An ultrasonic module looks forward from between two decks of a small robot, and this part holds it upright there. The decks are 45 mm apart, the lower 4 mm and the upper 3 mm thick, each with a slot 10.4 x 3.4 mm on the centre line, and a battery tray closes the lower slot from below. The module's board is 46 x 20.5 mm with M1.6 screws at 42.5 x 17.5 mm; from its centre, two eyes 16 mm across stand at ±13 mm, a crystal 11 x 4.6 mm lies 7.3 mm below and four solder tails at 2.54 mm pitch lie 8.2 mm above, all on the front. Its plug and wires need 19 mm above the board's top edge, a push button from 26.8 mm right of centre must stay free, and 3,000 are made yearly.

The module can lie flat against the back of a sheet if everything on its front has an opening, so this is a laser-cut plate of 3 mm smoked acrylic that fits the deck slots directly.

It stands 44.6 mm high between decks 45 mm apart, so the upper deck seats on its pillars and not on this plate. The 10 mm tabs stop 0.4 mm short of the decks' far faces, clear of the tray below and of a load on top. At 50 mm wide it holds the module's screws and ends 1.8 mm short of the button.

I set the module's centre 15.5 mm up, which leaves 19.25 mm over its board for plug and wires. The eye holes are 16.4 mm, the crystal's slot 11.4 x 5 mm and the window for the solder tails 10.4 x 3.2 mm. Between the crystal's slot and each eye only 1.5 mm of acrylic remains, so front impacts need testing.

The model, in FreeCAD:

```python
"""Sensor plate. It stands on y = 0, with a tab into each deck. The ultrasonic module lies against its back and looks through it."""

import FreeCAD as App
import Part
from FreeCAD import Vector

DECK_T = 4
UPPER_T = 3
WINDOW_CORNER = 1
TALL_L = 45
PLATE_W = 50
PLATE_T = 3
TAB_W = 10
TAB_PLAY = 0.4
PIN_WINDOW_W, PIN_WINDOW_H, PLATE_PLAY = 10.4, 3.2, 0.4
M16_CLEAR = 2.2
SENSOR_HOLES = (42.5, 17.5)
SENSOR_Z = 15.5
EYE_D = 16
EYE_PITCH = 26
CRYSTAL_L, CRYSTAL_W, CRYSTAL_Y, SENSOR_PIN_Y = 11, 4.6, -7.3, 8.2


def row(ways, pitch):
    return [(k - (ways - 1) / 2) * pitch for k in range(ways)]


def slot(length, width, height, x, y):
    r = width / 2
    a = length / 2 - r
    wire = Part.Wire([
        Part.LineSegment(Vector(x - a, y - r, 0), Vector(x + a, y - r, 0)).toShape(),
        Part.Arc(Vector(x + a, y - r, 0), Vector(x + a + r, y, 0), Vector(x + a, y + r, 0)).toShape(),
        Part.LineSegment(Vector(x + a, y + r, 0), Vector(x - a, y + r, 0)).toShape(),
        Part.Arc(Vector(x - a, y + r, 0), Vector(x - a - r, y, 0), Vector(x - a, y - r, 0)).toShape(),
    ])
    return Part.Face(wire).extrude(Vector(0, 0, height))


SENSOR_PLACES = [(x, y) for x in row(2, SENSOR_HOLES[0]) for y in row(2, SENSOR_HOLES[1])]
PLATE_H = TALL_L - TAB_PLAY

plate = Part.makeBox(PLATE_W, PLATE_H, PLATE_T, Vector(-PLATE_W / 2, 0, 0))
tabs = Part.makeBox(TAB_W, DECK_T + PLATE_H + UPPER_T - TAB_PLAY, PLATE_T,
                    Vector(-TAB_W / 2, TAB_PLAY - DECK_T, 0))
plate = plate.fuse(tabs).removeSplitter()

eyes = [Part.makeCylinder((EYE_D + PLATE_PLAY) / 2, PLATE_T, Vector(x, SENSOR_Z, 0))
        for x in row(2, EYE_PITCH)]
crystal = slot(CRYSTAL_L + PLATE_PLAY, CRYSTAL_W + PLATE_PLAY, PLATE_T, 0, SENSOR_Z + CRYSTAL_Y)
window = Part.makeBox(PIN_WINDOW_W, PIN_WINDOW_H, PLATE_T,
                      Vector(-PIN_WINDOW_W / 2, SENSOR_Z + SENSOR_PIN_Y - PIN_WINDOW_H / 2, 0))
window = window.makeFillet(WINDOW_CORNER, [e for e in window.Edges if e.BoundBox.ZLength > PLATE_T / 2])
holes = [Part.makeCylinder(M16_CLEAR / 2, PLATE_T, Vector(x, SENSOR_Z + y, 0))
         for x, y in SENSOR_PLACES]

for tool in eyes + [crystal, window] + holes:
    plate = plate.cut(tool)

result = plate
Part.show(result)
```
